Four identical links, 2,400 a year in all, connect the moving parts of a gripper's toggle, greased but open to some coolant mist. Each joins two hardened 4 mm pins 11.5 mm apart, in forks 6 mm wide, turns on them by up to 93°, and carries up to 1,850 N in compression or 1,490 N in tension; since the spacing decides whether the toggle locks, it must hold within a 0.01 mm position zone. At one end a like link turns on a pin only 7.2 mm away, and in mid swing the centre of a fixed 5 mm pin passes 5.15 mm from the link's centreline, about 4 mm along from an eye.

Two things fix the outline: the neighbouring link and the passing pin. Eyes of 3.2 mm radius leave 0.8 mm between two links whose pins are 7.2 mm apart. A straight bar of that width would strike the 5 mm pin, as 3.2 + 2.5 = 5.7 mm is more than 5.15. So the link is waisted to 4 mm, with 4 mm radii into the eyes, and clears the pin by 0.65 mm.

The waist carries 1,850 / (4 x 5.85) = 79 MPa. In tension the eye's sides carry 1,490 / 13.7 = 109 MPa.

Wear asks for more than strength does, so I use 42CrMo4, milled from flat bar, hardened to 48 HRC and blackened. Both faces and both eyes are ground after hardening, which is how the spacing holds 0.01 mm. The eyes are 4.03 mm for a greased running fit, and the link is 5.85 mm thick for 0.15 mm of side play.

The part in OpenSCAD (millimetres):

```openscad
// Link.

$fn = 96;

LEAD = 0.3;  // lead-in of the eyes
PIN_EYE = 4.03;
FORK_W = 6;
LINK_T = FORK_W - 0.15;
LINK_L = 11.5;
EYE_R = 3.2;
WAIST = 4;
WAIST_R = 4;
eps = 0.01;

module outline() {
    // round the inner corners where the waist meets the eyes
    offset(r = -WAIST_R) offset(delta = WAIST_R) {
        translate([0, -WAIST / 2]) square([LINK_L, WAIST]);
        for (x = [0, LINK_L])
            translate([x, 0]) circle(r = EYE_R);
    }
}

module pin_eye() {
    cylinder(h = LINK_T + 2 * eps, d = PIN_EYE, center = true);
    for (side = [0, 1])
        mirror([0, 0, side])
            translate([0, 0, LINK_T / 2 - LEAD - eps])
                cylinder(h = LEAD + 2 * eps,
                         r1 = PIN_EYE / 2 - eps,
                         r2 = PIN_EYE / 2 + LEAD + eps);
}

module link() {
    difference() {
        linear_extrude(height = LINK_T, center = true) outline();
        for (x = [0, LINK_L])
            translate([x, 0, 0]) pin_eye();
    }
}

link();
```
